This is the base of a cantilever bracket. It bolts to a moving slide table and holds a wall that carries the next slide. Datum: middle of the table's top face; x along its travel, −y outward.

- Table: M6 threads at (±37.5, ±32.5); 5 mm dowels at (0, ±32.5).
- Wall on top: x 14 to 26, y −266 to 20. M5 threads at x 20, y −245, −180, −120, −60, 8; 4 mm dowels at y −235, −25.
- Two 10 mm ribs behind it at y −10 and −190: M4 threads at x 40 and 60.
- A plate travels past at x −45, outward of y −65, down to 2 mm above the table.
- M4 fixings on top: cable clip (47, −110), earth (68, 6) and (52, −30). Cable shelf on the +y edge, at y 41: x 44.5 and 57.5, height 5.

Load: 75 N down, 260 mm out; 5 m/s² along x. 400 a year.

The load makes 75 × 0.26 = 19.5 N m at the table, and every gram is accelerated, so the part should be stiff where it is screwed and thin elsewhere. It is milled from 10 mm 6061-T6 plate and clear anodised. All threads and the faces under the wall, the ribs and the cable shelf are masked and stay bare, because the wall and the slide on it are earthed through them.

Over the table it spans x −45 to 84. Outward of that, the front edge steps back to −27, with a 15 mm radius in the corner, so the passing plate has 18 mm of room.

Four pockets, 7 mm deep from below, leave a 3 mm skin and save 0.23 kg. Full thickness stays in a strip under the wall and in webs under the outer rib and the clip. At y −80, the full-depth strips are 41 mm wide. Alone, without skin or wall, they see 75 × 180 / (41 × 10² / 6) = 20 MPa.

The wall's and ribs' screws enter from below in counterbores, so the underside lies flat on the table. They must go in before the bracket is mounted.

The table dowel at y 32.5 enters a round hole, and the one at y −32.5 a slot along y, 5.02 mm wide and 7 mm long, at the same depth. An m6 dowel has at most 0.008 mm of play in an H7 hole, so with two round holes a larger error in the 65 mm between them would make the bracket jam. The slot takes up 1 mm either way.

The part in CadQuery (millimetres):

```python
"""Bracket foot."""

import cadquery as cq

PITCH = {4: 0.7}
CLEARANCE = {4: 4.5, 5: 5.5, 6: 6.6}
COUNTERBORE = {4: 7.5, 5: 9.5}
LEAD_IN = 0.4
DOWEL_SLOT_TRAVEL, DOWEL_SLOT_PLAY = 1, 0.02  # to each end, and across

TABLE_HOLES = (37.5, 32.5)
TABLE_SCREW = 6
TABLE_DOWEL = 5

# from the middle of the X table
THICK = 10
FRONT = -45
ARM_FRONT = -27
BACK = 84
WIDE = 82
REACH = 266
RADIUS = 15
CHAMFER = 0.7

UPRIGHT_THICK = 12
UPRIGHT_FRONT = 14
UPRIGHT_SCREW = 5
UPRIGHT_SCREW_Y = (-245, -180, -120, -60, 8)
UPRIGHT_DOWEL = 4
UPRIGHT_DOWEL_Y = (-235, -25)

RIB_Y = (-10, -190)
RIB_FOOT_SCREWS = (14, 34)
RIB_SCREW = 4

POCKET_DEEP = 7
POCKET_RADIUS = 6.5
POCKET_BOXES = ((-20, 8, -256, -66), (34, 76, -104, -50), (34, 76, -178, -116), (34, 76, -256, -202))

DOWEL_DEPTH = 5
CLIP_SCREW = 4
CLIP_THREAD = 9
CLIP_ON_FOOT = (47, -110)
HOLDER_SCREWS = 13  # the cable shelf
HOLDER_ON_FOOT = 51
EARTH_ON_FOOT = ((68, 6), (52, -30))

wall = UPRIGHT_FRONT + UPRIGHT_THICK / 2
upright_places = [(wall, y) for y in UPRIGHT_SCREW_Y]
upright_dowels = [(wall, y) for y in UPRIGHT_DOWEL_Y]
rib_foot_places = [(UPRIGHT_FRONT + UPRIGHT_THICK + x, y) for y in RIB_Y for x in RIB_FOOT_SCREWS]
holder_places = [(HOLDER_ON_FOOT + s * HOLDER_SCREWS / 2, THICK / 2) for s in (-1, 1)]

# Blind threads and reamed holes are drilled deeper than they are finished.
ream_depth = DOWEL_DEPTH + 0.5
ream_drilled = ream_depth + 0.7
thread_drilled = CLIP_THREAD + 2 * PITCH[CLIP_SCREW]

foot = (
    cq.Workplane("XY")
    .polyline([
        (FRONT, WIDE / 2), (FRONT, -WIDE / 2), (ARM_FRONT, -WIDE / 2),
        (ARM_FRONT, -REACH), (BACK, -REACH), (BACK, WIDE / 2),
    ])
    .close()
    .extrude(THICK)
    .edges("|Z")
    .edges(cq.selectors.NearestToPointSelector((ARM_FRONT, -WIDE / 2, THICK / 2)))
    .fillet(RADIUS)
    .faces(">Z").edges().chamfer(CHAMFER)
)

for x0, x1, y0, y1 in POCKET_BOXES:
    pocket = (
        cq.Workplane("XY")
        .box(x1 - x0, y1 - y0, POCKET_DEEP, centered=False)
        .edges("|Z").fillet(POCKET_RADIUS)
        .translate((x0, y0, 0))
    )
    foot = foot.cut(pocket)

# Clearance holes, counterbored if sunk.
foot = (
    foot.copyWorkplane(cq.Workplane("XY"))
    .rarray(2 * TABLE_HOLES[0], 2 * TABLE_HOLES[1], 2, 2)
    .circle(CLEARANCE[TABLE_SCREW] / 2).cutBlind(THICK)
    .pushPoints(upright_places).circle(CLEARANCE[UPRIGHT_SCREW] / 2).cutBlind(THICK)
    .pushPoints(upright_places).circle(COUNTERBORE[UPRIGHT_SCREW] / 2).cutBlind(UPRIGHT_SCREW + 0.5)
    .pushPoints(rib_foot_places).circle(CLEARANCE[RIB_SCREW] / 2).cutBlind(THICK)
    .pushPoints(rib_foot_places).circle(COUNTERBORE[RIB_SCREW] / 2).cutBlind(RIB_SCREW + 0.5)
)

# Takes the second dowel of a pair. It points toward the first, so that their distance may stray.
dowel = [(0, TABLE_HOLES[1])]
slot = [(0, -TABLE_HOLES[1])]
slot_wide = TABLE_DOWEL + DOWEL_SLOT_PLAY
mouth_wide = slot_wide + 2 * LEAD_IN
foot = (
    foot
    .pushPoints(dowel).circle(TABLE_DOWEL / 2).cutBlind(ream_depth)
    .pushPoints(dowel).circle((TABLE_DOWEL - 0.2) / 2).cutBlind(ream_drilled)
    .pushPoints(dowel).circle(TABLE_DOWEL / 2 + LEAD_IN).cutBlind(LEAD_IN, taper=45)
    .pushPoints(slot).slot2D(2 * DOWEL_SLOT_TRAVEL + slot_wide, slot_wide, 90).cutBlind(ream_depth)
    .pushPoints(slot).slot2D(2 * DOWEL_SLOT_TRAVEL + mouth_wide, mouth_wide, 90).cutBlind(LEAD_IN, taper=45)
)

# Threads and dowels in the top
foot = (
    foot.copyWorkplane(cq.Workplane("XY", origin=(0, 0, THICK)))
    .pushPoints([CLIP_ON_FOOT, *EARTH_ON_FOOT]).hole(CLIP_SCREW)
    .pushPoints(upright_dowels).cskHole(UPRIGHT_DOWEL, UPRIGHT_DOWEL + 2 * LEAD_IN, 90, depth=ream_depth)
    .pushPoints(upright_dowels).hole(UPRIGHT_DOWEL - 0.2, depth=ream_drilled)
)

# Threads for the cable shelf
foot = (
    foot.copyWorkplane(cq.Workplane("XZ", origin=(0, WIDE / 2, 0)))
    .pushPoints(holder_places).circle(CLIP_SCREW / 2).cutBlind(CLIP_THREAD)
    .pushPoints(holder_places).circle((CLIP_SCREW - PITCH[CLIP_SCREW]) / 2).cutBlind(thread_drilled)
)

result = foot
```
